We need the short neck that holds a machine's control box above its hood. The box's cables, up to 8 mm thick, go up through it.

Datum is the top of the foot plate below, on the neck's axis. The foot plate is 112 × 80 mm with a 30 mm hole in the middle. Its four M8 screws have 14 mm heads at ±44 and ±28 mm, and a key must reach them. Above, a round head with a flat underside 76 mm in diameter and a 30 mm hole sits at 51 mm. Both neighbours are weldable steel.

The top of the box is 477 mm above the datum. Somebody will lean on it there: allow 300 N sideways. Indoors, 30 a year.

Leaning on the box is what counts: 300 N × 477 mm = 143 N·m at the lower joint. The cables ask for a hollow section.

I use 50 × 50 × 4 mm square tube in S235, sawn to 51 mm and welded at both ends. Its section modulus is about 9,800 mm³, so the stress is 15 MPa. The box will feel firm, and the 4 mm wall takes a sound fillet weld.

The inside is 42 mm, wider than the 30 mm holes above and below, so the tube adds no edge of its own for the cables to rub on.

The outside fits both neighbours. Its rounded corners reach 33 mm from the axis, which leaves 5 mm of the round head for the weld. On the foot plate it stays 13 mm from the screw heads. It is painted after welding.

CAD program (build123d, mm):

```python
"""Stalk. Z = 0 is the underside of the foot plate, 10 mm below the brief's datum."""

from build123d import *

X, Y, Z = Vector(1, 0, 0), Vector(0, 1, 0), Vector(0, 0, 1)
CUT = Mode.SUBTRACT
HOME = Location()


def pair(half, middle=0):
    return (middle - half, middle + half)


def corners(us, vs, radius=0):
    return [(u, v, radius) for u, v in ((us[0], vs[0]), (us[1], vs[0]), (us[1], vs[1]), (us[0], vs[1]))]


STALK_FOOT_T = 10
STALK_W = 50
STALK_T = 4
STALK_NECK = 61


def outline(points, plane):
    """A sketch through points (u, v), or (u, v, corner radius)."""
    if sum(a[0] * b[1] - a[1] * b[0] for a, b in zip(points, [*points[1:], points[0]])) < 0:
        points = points[::-1]
    with BuildSketch(plane) as sketch:
        Polygon(*[p[:2] for p in points], align=None)
        for u, v, radius in (p for p in points if len(p) > 2 and p[2]):
            fillet(sketch.vertices().sort_by_distance((u, v, 0))[0], radius)
    return sketch.sketch


def prism(axis, points, span, mode=Mode.ADD, at=HOME):
    """Extrudes an outline in (y, z) along X, in (x, z) along Y, or in (x, y) along Z."""
    plane = Plane.YZ if axis == X else Plane.XZ if axis == Y else Plane.XY
    extrude(outline(points, Plane(at * Pos(axis * span[0]) * plane.location)), span[1] - span[0], dir=(at * Pos(axis)).position - at.position, mode=mode)


def box_tube(axis, width, height, wall, span, middle=0):
    prism(axis, corners(pair(width / 2), pair(height / 2, middle), 1.5 * wall), span)
    prism(axis, corners(pair(width / 2 - wall), pair(height / 2 - wall, middle), 0.5 * wall), span, CUT)


with BuildPart() as piece:
    box_tube(Z, STALK_W, STALK_W, STALK_T, (STALK_FOOT_T, STALK_NECK))

result = piece.part
```
